Design the structural top of a tracked robot's hull, which carries a turning camera head and the electronics. Datum: pan axis on the upper face; (across, aft) in mm, the robot's left positive.
- Hull walls: inner faces at ±49, 4 thick, with M3 screws from outside at 13 forward, 32 and 77 aft, 10.5 down. Their top edges lie 2 down, but rise past the datum from 220 aft.
- Pan housing below: spigot 37.8, M3 at (±22, ±22). Head: 1.7 kg, at most 1.6 N m.
- Cover above: M3 at (±41, 18/72), and from each side at ±122.5, 127 aft, 8.5 up. At (±41, −31) its screws pass into the nose.
- Circuit board hung below: M3 at (±37.5, 102.5/219.5).
- Units on top: M3 at (30, 133.5), (74, 206.5), (−65, 132), (−27, 190).
- Tracks run below, from 54 to 116 out on each side; their cleats reach up to 5.5 below the datum.
- Cables must pass between the units and the board.
- Damp air; 100 a year.

The hull is 98 mm wide, but the units on top need far more, so the plate has two widths. In front it is a channel 97.6 mm wide, with flanges 17 mm deep that take the wall screws and stiffen the part under the head. Behind, it opens into a flat shelf 241 mm wide that lies on the walls' top edges. Reliefs where the two meet let the flanges fold without tearing. Slots at the rear clear the rising walls.

One sheet of 2 mm 5052-H32 does all this, cut by laser and folded. The alloy bends well and resists damp. Two tabs, folded up at the shelf's sides, meet the cover's side screws.

Two millimetres is too thin for a good M3 thread, so clinch nuts and standoffs are pressed in. Their holes are drilled after bending, which keeps them in place relative to the folds. Two 16 mm holes take cable grommets. The head's 1.6 N m puts only 1600 / 31 / 4 = 13 N on each pan screw.

The model, in FreeCAD:

```python
"""Top plate. x runs to the robot's left, y aft and z up; the brief's datum lies at (0, 68, 117.5)."""

import math
import FreeCAD as App
import Part
from FreeCAD import Vector

PLATE_X = 49
PLATE_T = 4
WALL, GAP, SIDE_GAP = 2.5, 0.3, 0.2  # the channel stays SIDE_GAP off each hull wall
DECK_HALF = 125
DECK_Z = 120
DECK_SCREWS, SIDE_SCREW = [(s * 41, y) for y in (37, 86, 140) for s in (1, -1)], (195, 126)
SHEET_T = 2
BEND_R = 2
INNER_X = PLATE_X - SIDE_GAP
TOP_Z, TOP_Y, TOP_FLANGE, TOP_SCREW_Z, TOP_SCREWS = DECK_Z - WALL, 30, 17, 107, (55, 100, 145)
SHELF_Y, SHELF_END, SHELF_NECK, RELIEF, TAB_W = 160, 293, INNER_X - SHEET_T - BEND_R - 1, 2.5, 14
SHELF_HOLES, SHELF_HOLE_D = [(0, 198), (-27, 276)], 16
CHANNEL_Y = TOP_Y + 2
BOX_Y = 288
BOARD_Y = 229
BOARD_HOLES = [(sx * 37.5, sy * 58.5) for sy in (-1, 1) for sx in (1, -1)]
COMPUTER, COMPUTER_AT, ETHERNET, ETHERNET_AT = (56, 85, 24), (52, 238), (50, 70, 18), (-46, 229)
CLINCH_HOLE = 4.2
PAN_Y = 68
PAN_SPIGOT = 38
PAN_SCREWS = [(sx * 22, sy * 22) for sx in (1, -1) for sy in (1, -1)]
CLEAR = {2: 2.4, 2.5: 2.9, 3: 3.4, 4: 4.5, 5: 5.5, 6: 6.6}
SIDES = (1, -1)


def flat(width, length, x, y):
    """A rectangle of the top sheet, centred on (x, y)."""
    return Part.makeBox(width, length, SHEET_T, Vector(x - width / 2, y - length / 2, TOP_Z - SHEET_T))


def side(d, x, y, z):
    """A disc as thick as the sheet, with its axis along x and its middle at (x, y, z)."""
    disc = Part.makeCylinder(d / 2, SHEET_T)
    turn = App.Rotation(Vector(0, 1, 0), Vector(0, 0, 1), Vector(1, 0, 0))
    disc.Placement = App.Placement(Vector(x - SHEET_T / 2, y, z), turn)
    return disc


def holes(points, d):
    return [Part.makeCylinder(d / 2, SHEET_T, Vector(x, y, TOP_Z - SHEET_T)) for x, y in points]


def folded(x, z, end, t, radius, y):
    """The U section of a bent sheet at y, from its middle line (flanges at -x and x, web at z) and inner radius."""
    d = 1 if end > z else -1
    outer_x, inner_x = x + t / 2, x - t / 2
    outer_z, inner_z = z - d * t / 2, z + d * t / 2
    bend_x, bend_z = inner_x - radius, inner_z + d * radius

    def line(a, b):
        return Part.LineSegment(Vector(a[0], y, a[1]), Vector(b[0], y, b[1])).toShape()

    def bend(a, b, s, r):
        k = r * math.sqrt(0.5)
        middle = Vector(s * (bend_x + k), y, bend_z - d * k)
        return Part.Arc(Vector(a[0], y, a[1]), middle, Vector(b[0], y, b[1])).toShape()

    edges = [
        line((-outer_x, end), (-outer_x, bend_z)),
        bend((-outer_x, bend_z), (-bend_x, outer_z), -1, radius + t),
        line((-bend_x, outer_z), (bend_x, outer_z)),
        bend((bend_x, outer_z), (outer_x, bend_z), 1, radius + t),
        line((outer_x, bend_z), (outer_x, end)),
        line((outer_x, end), (inner_x, end)),
        line((inner_x, end), (inner_x, bend_z)),
        bend((inner_x, bend_z), (bend_x, inner_z), 1, radius),
        line((bend_x, inner_z), (-bend_x, inner_z)),
        bend((-bend_x, inner_z), (-inner_x, bend_z), -1, radius),
        line((-inner_x, bend_z), (-inner_x, end)),
        line((-inner_x, end), (-outer_x, end)),
    ]
    return Part.Face(Part.Wire(edges))


def unit_screws(size, middle=(0, 0)):
    return [(middle[0] + s * (size[0] / 2 - 6), middle[1] + s * (size[1] / 2 - 6)) for s in SIDES]


SHELF_SCREWS = unit_screws(COMPUTER, COMPUTER_AT) + unit_screws(ETHERNET, ETHERNET_AT)

x, z, tab_x, (tab_y, tab_z) = INNER_X - SHEET_T / 2, TOP_Z - SHEET_T / 2, DECK_HALF - WALL - SHEET_T / 2, SIDE_SCREW
channel = folded(x, z, TOP_Z - TOP_FLANGE, SHEET_T, BEND_R, CHANNEL_Y)
channel = channel.extrude(Vector(0, SHELF_Y - RELIEF - CHANNEL_Y, 0))
tabs = folded(tab_x, z, tab_z, SHEET_T, BEND_R, tab_y - TAB_W / 2)
tabs = tabs.extrude(Vector(0, TAB_W, 0))
root = tab_x - SHEET_T / 2 - BEND_R - 1

plate = flat(2 * (DECK_HALF - WALL - 2), SHELF_END - SHELF_Y, 0, (SHELF_Y + SHELF_END) / 2)
corners = [e for e in plate.Edges if e.BoundBox.ZLength > SHEET_T / 2]
plate = plate.makeFillet(3, corners)
plate = plate.fuse(flat(2 * SHELF_NECK, 2 * RELIEF + 2, 0, SHELF_Y)).removeSplitter()
slots = [flat(10, TAB_W + 2 * RELIEF, s * (root + 5), tab_y) for s in SIDES]
slots += [flat(PLATE_T + 2 * GAP, 10, s * (PLATE_X + PLATE_T / 2), BOX_Y + 5 - GAP) for s in SIDES]
plate = plate.cut(slots).removeSplitter()
plate = plate.fuse(channel).removeSplitter()
plate = plate.fuse(tabs).removeSplitter()
plate = plate.fuse([side(TAB_W, s * tab_x, tab_y, tab_z) for s in SIDES]).removeSplitter()

cuts = [side(CLINCH_HOLE, s * x, y, TOP_SCREW_Z) for s in SIDES for y in TOP_SCREWS]
cuts += [side(CLINCH_HOLE, s * tab_x, tab_y, tab_z) for s in SIDES]
cuts += holes(DECK_SCREWS[2:] + SHELF_SCREWS, CLINCH_HOLE)
cuts += holes([(bx, BOARD_Y + by) for bx, by in BOARD_HOLES], CLINCH_HOLE)
cuts += holes([(0, PAN_Y)], PAN_SPIGOT)
cuts += holes(DECK_SCREWS[:2] + [(px, PAN_Y + py) for px, py in PAN_SCREWS], CLEAR[3])
cuts += holes(SHELF_HOLES, SHELF_HOLE_D)

result = plate.cut(cuts).removeSplitter()
Part.show(result)
```
